Where a toy gyroscope's 2 mm steel spindle passes through the ABS floor, it needs a bearing for 5,500 rpm. With the floor's underside as zero, the floor offers a six-sided hole 4.16 mm across flats that ends at the top of a boss at 3.7 mm. The flywheel's foot, 5.2 mm across, turns at 5.1 mm and must keep about 0.5 mm of air below it. A pinion turns just under the floor, so nothing may stick out there. The flywheel's weight rests elsewhere; this bearing takes side load only, about 1.2 N from the pinion with the motor stalled, plus whatever unbalance is left. A child presses the part in from above and oils it once. 50,000 a year.

The spindle's surface runs at π x 2 x 5,500 / 60 = 576 mm/s, too much to trust to the ABS floor on one drop of oil, so the bearing is a separate piece in acetal.

It is 4.6 mm long, which gives the spindle a good length of guidance and leaves 0.5 mm under the flywheel. The bore is 2.12 mm. A 45° cup at the top, 0.6 mm deep, holds the oil and feeds it down the bore.

Outside, six flats 4.2 mm apart press into the floor's hole and stop the bush turning with the spindle. A flange 6.2 mm across and 0.9 mm thick lands on the boss and sets the depth when a child pushes it home.

It is injection moulded. Three small gates sit on the flange's top face, and being evenly spaced they help to keep the bore round. Nothing rubs on that face, but the flywheel's foot turns 0.5 mm above it, so the gates' stubs may stand at most 0.1 mm proud, which leaves 0.4 mm of air over them.

The part in FreeCAD (millimetres):

```python
"""Spindle bush."""

import math

import FreeCAD as App
import Part
from FreeCAD import Vector

ROD_D = 2
RUNNING_D = ROD_D + 0.12
BEARING_TOP = 4.6
BUSH_FLATS, BUSH_FLANGE, OIL_CUP = 4.2, 0.9, 0.6

corner_r = BUSH_FLATS / 2 / math.cos(math.radians(30))
corners = [
    Vector(corner_r * math.cos(math.radians(a)), corner_r * math.sin(math.radians(a)), 0)
    for a in range(30, 390, 60)
]
outline = Part.makePolygon(corners + corners[:1])
bush = Part.Face(outline).extrude(Vector(0, 0, BEARING_TOP))

flange = Part.makeCylinder((BUSH_FLATS + 2) / 2, BUSH_FLANGE, Vector(0, 0, BEARING_TOP - BUSH_FLANGE))
bush = bush.fuse(flange).removeSplitter()

bore = Part.makeCylinder(RUNNING_D / 2, BEARING_TOP)
oil_cup = Part.makeCone(RUNNING_D / 2, RUNNING_D / 2 + OIL_CUP, OIL_CUP, Vector(0, 0, BEARING_TOP - OIL_CUP))
bush = bush.cut(bore).cut(oil_cup).removeSplitter()

result = bush
Part.show(result)
```
